At the top of a tapping arm's column, a bracket holds the lead screw that raises and lowers the arm. Heights count from the column's shoulder. Above it rises a 30 mm spigot, 21.5 mm high, in a flanged wrapped bush (30 x 34 x 16, flange 42 x 2) that rests on the shoulder; an M8 screw in the spigot's end draws down a 40 mm washer. The lead screw runs parallel, 55 mm away, with a 10 mm journal in a flanged wrapped bush (10 x 12 x 12, flange 1 mm thick, below). It hangs from a thrust bearing, 24 mm across and 9 mm high, whose upper face must lie at 24 mm. The screw pulls down with up to 900 N when raising the arm and pushes up with about 220 N when lowering it. Yearly need: 300, for indoor use.

Both axes and the 900 N pass through one flat plate, so it is milled from C45 flat bar and blackened.

It is 20 mm thick. On the 2 mm bush flange its top stands at 22 mm, 0.5 mm above the spigot, so the washer clamps the bracket and not the column. A recess 7 mm deep and 24.2 mm across puts the thrust bearing's top at 24 mm and leaves 13 mm below for the 11 mm body of the small bush.

The plan is a 58 mm round at the column, a 42 mm round at the screw and a 34 mm waist. The weakest section is beside the 34 mm seat, where 58 - 34 = 24 mm of width is left: bending there is at most 900 x 55 / (24 x 20² / 6) = 31 MPa. Stiffness is ample.

A wrapped bush has a bend under its flange. The seats are chamfered by the bush's wall on that side, 2 mm and 1 mm, so both flanges lie flat.

CAD program (FreeCAD, mm):

```python
"""Top bracket; z = 0 is its underside, 2 mm above the column's shoulder."""

import math
import FreeCAD as App
import Part
from FreeCAD import Vector

UP = Vector(0, 0, 1)
LEAD_IN = 0.5  # chamfer at the upper mouth of each seat

BUSH_FLANGE_T = 2
JOURNAL_SEAT = 34
BRACKET_T = 20
BRACKET_D = 58
BRACKET_END_D = 42
BRACKET_WAIST = 34
WAIST_FILLET = 11
SCREW_X = 55
SCREW_JOURNAL = 10
THRUST_D = 24
THRUST_SINK = 7
PIN_FLANGE_T = 1


def waist_fillet(x, d, side):
    """Start, middle and end of the fillet from the round end at x to the waist's upper edge; side is 1 to the right of the end, -1 to its left."""
    y = BRACKET_WAIST / 2 + WAIST_FILLET
    reach = math.sqrt((d / 2 + WAIST_FILLET) ** 2 - y ** 2)
    centre = Vector(x + side * reach, y, 0)
    to_end = (Vector(x, 0, 0) - centre).normalize()
    to_waist = Vector(0, -1, 0)
    to_middle = (to_end + to_waist).normalize()
    return [centre + way * WAIST_FILLET for way in (to_end, to_middle, to_waist)]


def below(p):
    return Vector(p.x, -p.y, 0)


def seat(x, d, top, wall):
    """A through seat up to z = top, its far end chamfered for a flanged bush with this wall."""
    r = d / 2
    return [
        Part.makeCylinder(r, top, Vector(x, 0, 0)),
        Part.makeCone(r, r + LEAD_IN, LEAD_IN, Vector(x, 0, top - LEAD_IN)),
        Part.makeCone(r + wall, r, wall, Vector(x, 0, 0)),
    ]


a0, a1, a2 = waist_fillet(0, BRACKET_D, 1)
b0, b1, b2 = waist_fillet(SCREW_X, BRACKET_END_D, -1)

plan = Part.Wire([
    Part.Arc(below(a0), below(a1), below(a2)).toShape(),
    Part.LineSegment(below(a2), below(b2)).toShape(),
    Part.Arc(below(b2), below(b1), below(b0)).toShape(),
    Part.Arc(below(b0), Vector(SCREW_X + BRACKET_END_D / 2, 0, 0), b0).toShape(),
    Part.Arc(b0, b1, b2).toShape(),
    Part.LineSegment(b2, a2).toShape(),
    Part.Arc(a2, a1, a0).toShape(),
    Part.Arc(a0, Vector(-BRACKET_D / 2, 0, 0), below(a0)).toShape(),
])
bracket = Part.Face(plan).extrude(UP * BRACKET_T)

holes = seat(0, JOURNAL_SEAT, BRACKET_T, BUSH_FLANGE_T)
holes += seat(SCREW_X, SCREW_JOURNAL + 2, BRACKET_T - THRUST_SINK, PIN_FLANGE_T)
holes.append(Part.makeCylinder((THRUST_D + 0.2) / 2, THRUST_SINK, Vector(SCREW_X, 0, BRACKET_T - THRUST_SINK)))
for hole in holes:
    bracket = bracket.cut(hole)

result = bracket.removeSplitter()
Part.show(result)
```
